- Upright wall between the centre drawer and a side drawer of a 1:12 desk; it steers both. Two per desk, 10,000 a year.
- Datum: case centre x = 0, case lower edge z = 0.
- The centre drawer's side runs at x = 17.75, the side drawer's at x = 24.25. Each drawer needs 0.5 of total play.
- Front and back panels, 38 apart, are glued to its ends.
- Above, the solid-wood top has a housing 6.2 wide with its floor at z = 21. The top swells front to back.
- The centre drawer's floor, 1.5 thick, has its upper face at z = 13.5 and reaches x = 18.9. It is slid in from the front after this wall is fixed.
- The side drawer's floor is glued under this wall, upper face at z = 9, from x = 21 outward.
- Low weight matters.

The two drawers leave x = 18 to 24 once each has its play, so the wall is 6 mm thick. It is light spruce, 38 long and 12 high, from z = 9 to 21. That puts 1 mm of it in the top's housing, which locates it without measuring.

Upright grain keeps the height steady, so the drawers' headroom doesn't change, and lets the wall swell front to back with the top.

One groove, 1 deep and 1.7 high, takes the centre floor. It runs out at both ends, so the floor can slide in from the front and no rounded groove end meets its square corners. The other face stays plain for the side drawer. Being symmetric front to back, the same piece serves left and right.

The model, in CadQuery:

```python
"""Partition, lying on its grooved face.

Here x runs front to back from mid-length, y is the height above the case's lower edge (the brief's z),
and z is the thickness, from the grooved face at the brief's x = 18 outward.
"""

import cadquery as cq

HEIGHT = 64
LEG_H = 37.5
SIDE_T = 6
TOP_T = 5
CASE_D = 44
PANEL_T, THIN = 3, 1.5  # front and back; floors and drawer boxes
HOUSING, GLUE_GAP = 1, 0.2  # depth of the grooves and housings; their play
CASE_TOP = HEIGHT - TOP_T
CASE_H = CASE_TOP - LEG_H
INNER_L = CASE_D - 2 * PANEL_T
GROOVE_L, GROOVE_W = INNER_L + 2 * HOUSING, THIN + GLUE_GAP
RAIL = 1.5
WIDE_H = 6.5
DEEP_H = 11
RAIL_Z = CASE_H - RAIL
WIDE_Z, DEEP_Z = RAIL_Z - WIDE_H, RAIL_Z - DEEP_H
length = INNER_L
low = DEEP_Z
high = RAIL_Z + HOUSING
floor = WIDE_Z

groove = (
    cq.Workplane("XY")
    .center(0, floor - GROOVE_W / 2)
    .rect(GROOVE_L, GROOVE_W)
    .extrude(HOUSING)
)

result = (
    cq.Workplane("XY")
    .center(0, low)
    .box(length, high - low, SIDE_T, centered=(True, False, False))
    .cut(groove)
)
```
